A gas spring pushes up a heavy hinged lid. Its lower eye turns on an 8 mm pin, and your part holds that pin in a narrow girder of thin sheet. Two per machine, 800 a year.

Datum: the pin's axis, y toward the rear, z up. The girder's floor is at z = -18.8 and its inner wall at y = -25.5. The lid's hinge is screwed to a steel plate whose front face is at y = 30.8, between z = 144.5 and 176.5. The rear wall is at y = 36.8.

The pin has an M8 shank that goes through your part, with a hexagon collar on the spring's side and a nut behind. The spring stands beside your part, its middle 11.2 from the part's face. Hot and at the strong end of its tolerance, it presses down with 760 N, while the hinge pulls its plate up with as much as 600 N. Floor and walls are only 1.2 to 1.5 thick and shouldn't carry that pull between them. The girder is dry and warm.

The spring pushes down where the hinge pulls up, so the shortest answer is to tie the two together. One flat plate does it: a foot round the pin and a strap up to the hinge plate. It is S235, 5 thick, laser-cut, welded in and painted with the base.

The foot stands on the floor and reaches the inner wall, so it is held along two edges at right angles. The spring sits to one side, 13.7 from the plate's middle, and bends the foot with 760 x 13.7 = 10,400 N mm. Across the 8.4 hole, 28.1 x 5² / 6 = 117 mm³ remain, which gives 89 MPa.

The strap leans back to y = 30.8 and is 11.7 wide at its narrowest. The direct pull there is 600 / (11.7 x 5) = 10 MPa; the rear wall keeps its upper end from bending away. The strap ends in a face 22 high for the weld to the hinge plate.

The part in FreeCAD (millimetres):

```python
"""Base strut lug. Its strap ties the spring's foot to the hinge plate."""

import FreeCAD as App
import Part
from FreeCAD import Vector

SKIN = 1.2  # painted panels
FRAME = 1.5  # inner walls
PLATE, TAPPED_PLATE = 5, 6  # lugs, and plates that take M6
CLEAR = {3: 3.4, 3.5: 4, 4: 4.5, 5: 5.5, 6: 6.6, 8: 8.4, 10: 11, 12: 13, 14: 14.5}  # clearance hole for each thread
BASE_W = 520
BASE_H = 205
PIT_W = 390
SIDE_Y, PIT_Y = BASE_W / 2, PIT_W / 2
GIRDER_Y = PIT_Y + FRAME
HOOD_GAP = 3
HINGE_HOLE_OFF = 26
HINGE_Z = BASE_H + HOOD_GAP / 2
HINGE_PLATE_Y = SIDE_Y - SKIN - TAPPED_PLATE
STRUT_Y = 222
STRUT_LOW = 20
STRUT_PIN_D = 8
LUG_EDGE = 11

wall, floor = GIRDER_Y - STRUT_Y, SKIN - STRUT_LOW
plate, hinge = HINGE_PLATE_Y - STRUT_Y, HINGE_Z - HINGE_HOLE_OFF - STRUT_LOW
head = [(plate, hinge - LUG_EDGE), (plate, hinge + LUG_EDGE), (plate - 8, hinge + LUG_EDGE)]
points = [(wall, floor), (LUG_EDGE, floor), (LUG_EDGE, 65), *head, (-LUG_EDGE, 20), (wall, 20)]
outline = Part.makePolygon([Vector(0, y, z) for y, z in points + points[:1]])
lug = Part.Face(outline).extrude(Vector(-PLATE, 0, 0))
pin_hole = Part.makeCylinder(CLEAR[STRUT_PIN_D] / 2, 3 * PLATE, Vector(-2 * PLATE, 0, 0), Vector(1, 0, 0))

result = lug.cut(pin_hole)
Part.show(result)
```
